A toy car brakes by pressing a shoe on a rubber ring on its front axle. This part carries the ring and passes the braking torque to the axle.

- Axle: a plastic cross, 7.2 mm over its ribs, which are 2.2 mm thick.
- Ring: a bought O-ring, 28 mm bore and 3.55 mm cord. Fitted, its outside must lie at a radius of 18.55 mm.
- The shoe bears on the ring with a 5 mm wide face and must touch nothing else.
- At 3 bar the shoe presses with up to 30 N and brakes with about 0.23 N·m.
- The ring must not walk off or need adhesive.
- Pushed onto the axle by hand, from either side.
- 30,000 a year.

The ring's outside is given, so its bore on the pulley becomes 37.1 − 2 × 3.55 = 30 mm. Stretched from 28, it is 7 % tight and holds without adhesive.

The groove follows the cord's round section. The rim ends at 16.5 mm radius, so the ring stands about 2 mm proud and the shoe cannot reach the plastic. The rim is 5.4 mm wide, which leaves nearly 1 mm beside the groove on each side. Two jaws in the mould form the groove.

ABS is enough here. The 0.23 N·m is shared by the flanks of four ribs over the 5.6 mm that the countersinks leave of the 8 mm hub, which comes to about 2 MPa. The slots are 2.12 mm in the middle, grip the ribs and open toward both ends. A 2 mm web joins hub and rim, with a low ring on each face.

CAD program (CadQuery, mm):

```python
"""Pulley."""

from math import radians, tan
import cadquery as cq

DRAFT = 0.6
HOLE = 7.6  # the cross slots span 0.2 less in the middle, and widen with the draft toward both ends
MOUTH = 8.2
GRIP = 0.08
AXLE_RIB = 2.2
BOSS_R = 5.3
PULLEY_R, PULLEY_WIDTH, PULLEY_HUB = 16.5, 5.4, 8
BRAKE_RING = (30, 3.55)


def lean(depth, angle=DRAFT):
    return depth * tan(radians(angle))


def turned(*points):
    """A round piece from half its section, as (radius, z)."""
    return cq.Workplane("XZ").polyline(points).close().revolve(360, (0, 0, 0), (0, 1, 0))


def mirrored(*points):
    """The same for a piece that is alike above and below z = 0."""
    return turned(*[(r, -z) for r, z in reversed(points) if z], *points)


def cross(span, rib):
    s, r = span / 2, rib / 2
    return [(s, -r), (s, r), (r, r), (r, s), (-r, s), (-r, r),
            (-s, r), (-s, -r), (-r, -r), (-r, -s), (r, -s), (r, -r)]


def cross_bore(end):
    """Half a bore that grips the ribs of a cross axle at z = 0; it opens toward the end, where it is countersunk."""
    wider = 2 * lean(end)
    slots = (
        cq.Workplane("XY")
        .polyline(cross(HOLE - 0.2, AXLE_RIB - GRIP)).close()
        .workplane(offset=end)
        .polyline(cross(HOLE - 0.2 + wider, AXLE_RIB - GRIP + wider)).close()
        .loft(ruled=True)
    )
    countersink = turned((0, end - 1.2), (MOUTH / 2 - 1.2, end - 1.2), (MOUTH / 2, end), (0, end))
    return slots.union(countersink)


bore, cord = BRAKE_RING
face, rim, ridge = PULLEY_WIDTH / 2, 12.5, 9
piece = mirrored((PULLEY_R, face), (rim, face), (rim - 0.3, 1), (ridge + 0.3, 1), (ridge, face - 0.7), (ridge - 1.2, face - 0.7), (ridge - 1.5, 1),
                 (BOSS_R + 0.2, 1), (BOSS_R, PULLEY_HUB / 2), (0, PULLEY_HUB / 2))
groove = cq.Workplane("XZ").moveTo((bore + cord) / 2, 0).circle(cord / 2).revolve(360, (0, 0, 0), (0, 1, 0))
half_bore = cross_bore(PULLEY_HUB / 2)

result = piece.cut(groove).cut(half_bore).cut(half_bore.mirror("XY"))
```
